- Closes the end of the control ledge at the back of a mower, where the ledge's sheet meets the body's side wall. Without it, rain, grass and fingertips find an open seam.
- Datum: y forward from the rear panel, z up from the ground.
- Ledge: 2 mm sheet, top at z 435, front face at y 95, rear face at y −2 down to z 381. The outer radius is 20 between top and rear face, and 4 between top and front face.
- The ledge's end is flush with the wall's outer face, and the wall's edge lies directly under the ledge's sheet. Ledge and body are both 600 wide, and each end of the ledge gets one of these parts.
- The ledge lifts off for service, and this part comes with it.
- Knocks and hands only.
- 1,200 a year.

The seam runs along the top and down the back, so the cover only has to follow that line. I cut a flat L-shaped band, 14 mm wide, from 2 mm DC01. Along the top, round the 20 mm radius and down the back, its outer edge has the ledge's own profile, so the two can be welded and dressed flush. The upper front corner follows the ledge's front bend with a 4 mm radius: left square, it would stand 1.7 mm proud of that bend, where a hand can catch it. Inside the corner a 6 mm radius keeps the width even.

Of the 14 mm, 2 mm covers the end of the ledge's sheet and 12 mm laps down over the wall's outside. That hides the joint and sheds water past it. Since the part is welded only to the ledge, it comes off the wall with it. For that it needs play: on a 600 mm ledge the two cheeks would stand 600 mm apart over a body 600 mm wide, and paint alone would make them bind. So I ask the ledge's designer to make the ledge 602 mm long, 1 mm more at each end. This blank is the same for either length, and its 12 mm lap still covers that gap.

A full end plate would cover more of the wall for no gain. Folding a lip on the ledge instead would mean bending sheet round the nose's radius. A small laser blank avoids that, and tumbling rounds the edge that hands touch.

CAD program (CadQuery, mm):

```python
"""Ledge cheek, a flat blank. x here is the brief's y (forward), y is its z (up), and the thickness runs along z."""

import cadquery as cq

PANEL = 2  # thickness of the ledge's sheet, and of this part
LEDGE_TOP, LEDGE_LIP, LEDGE_DEEP, LEDGE_NOSE = 435, 381, 95, 20
LEDGE_RIM = 14


def upright(x, y):
    """Selector of the edge that runs through the thickness at x, y."""
    return cq.selectors.NearestToPointSelector((x, y, PANEL / 2))


cheek = (
    cq.Workplane("XY")
    .polyline([
        (LEDGE_DEEP, LEDGE_TOP),
        (-PANEL, LEDGE_TOP),
        (-PANEL, LEDGE_LIP),
        (LEDGE_RIM - PANEL, LEDGE_LIP),
        (LEDGE_RIM - PANEL, LEDGE_TOP - LEDGE_RIM),
        (LEDGE_DEEP, LEDGE_TOP - LEDGE_RIM),
    ])
    .close()
    .extrude(PANEL)
    .edges(upright(-PANEL, LEDGE_TOP)).fillet(LEDGE_NOSE)
    .edges(upright(LEDGE_RIM - PANEL, LEDGE_TOP - LEDGE_RIM)).fillet(LEDGE_NOSE - LEDGE_RIM)
    .edges(upright(LEDGE_DEEP, LEDGE_TOP)).fillet(2 * PANEL)  # follows the ledge's front bend
)

result = cheek
```
